- Passes a finger's push to the power switch inside a drone's battery case, and shows the light of a lamp beside the switch.
- Datum: the case's outer face, z = 0, z pointing into the case, on the switch's axis.
- Case wall: 1.05 mm thick, with a 5.3 mm round hole.
- Switch plunger: 2.4 mm across, its end at z 1.4; it moves 0.25 mm and needs 3.5 N.
- Switch body: flat face at z 3.1.
- Nearest wall inside: 3.8 mm from the axis.
- The switch must stay open until somebody presses, at any tolerance, and the part must not fall out.
- It is fitted from inside before the switch's board.
- 30,000 a year.

The button is held by its neighbours and needs no fastening. A 5 mm stem passes through the hole with 0.15 mm of clearance all round, and a 6.4 mm flange stops it from falling out. The switch closes the way back.

At rest the stem stands 0.95 mm proud of the case. A 3.1 mm recess takes the plunger, and its floor lies 0.35 mm short of the plunger's end, so tolerances cannot hold the switch closed. Full travel is this 0.35 mm plus the switch's 0.25 mm. Even then the flange stays 0.35 mm clear of the switch body, so the push goes into the plunger only.

The stem reaches 2 mm below the flange, so it still stands 0.35 mm proud at full travel. A stem of 1.4 mm would be too short for a finger. It would already be flush with the case when it meets the plunger, and would have to sink 0.25 mm into the hole to close the switch, while the case round it takes much of the fingertip's force.

Polycarbonate is translucent in light grey and lets the lamp show through. The part is injection moulded and parted under the flange, so any flash stays inside the case. A 0.2 mm chamfer softens the edge under the finger.

CAD program (CadQuery, mm):

```python
"""Button. Captive between the case and the switch, and translucent, so that the lamp shows through it.

The case's outer face, the brief's datum, lies here at z = PACK_LOW = 3.7; z points into the case.
"""

import cadquery as cq

DRAFT = 0.7
PACK_LOW = 3.7
PACK_WALL = 1.05
GUARD_Z = 9.4
BUTTON_D = 5
BUTTON_PLAY = 0.35
SWITCH_BODY = 2.6
SWITCH_H = 4.3
SWITCH_TRAVEL = 0.25
PLUNGER_D = 2.4
BUTTON_TRAVEL = BUTTON_PLAY + SWITCH_TRAVEL
PACK_FLOOR = PACK_LOW + PACK_WALL

top = GUARD_Z - SWITCH_BODY - BUTTON_TRAVEL - BUTTON_PLAY
button = (
    cq.Workplane("XY", origin=(0, 0, PACK_FLOOR))
    .circle(BUTTON_D / 2)
    .extrude(PACK_LOW - BUTTON_TRAVEL - BUTTON_PLAY - PACK_FLOOR)  # still proud of the case at full travel
    .faces("<Z")
    .edges()
    .chamfer(0.2)
)
flange = (
    cq.Workplane("XY", origin=(0, 0, PACK_FLOOR))
    .circle((BUTTON_D + 1.4) / 2)
    .extrude(top - PACK_FLOOR, taper=DRAFT)
)

result = (
    button.union(flange)
    .faces(">Z")
    .workplane(origin=(0, 0, top))
    .hole(PLUNGER_D + 2 * BUTTON_PLAY, top - (GUARD_Z - SWITCH_H - BUTTON_PLAY))
)
```
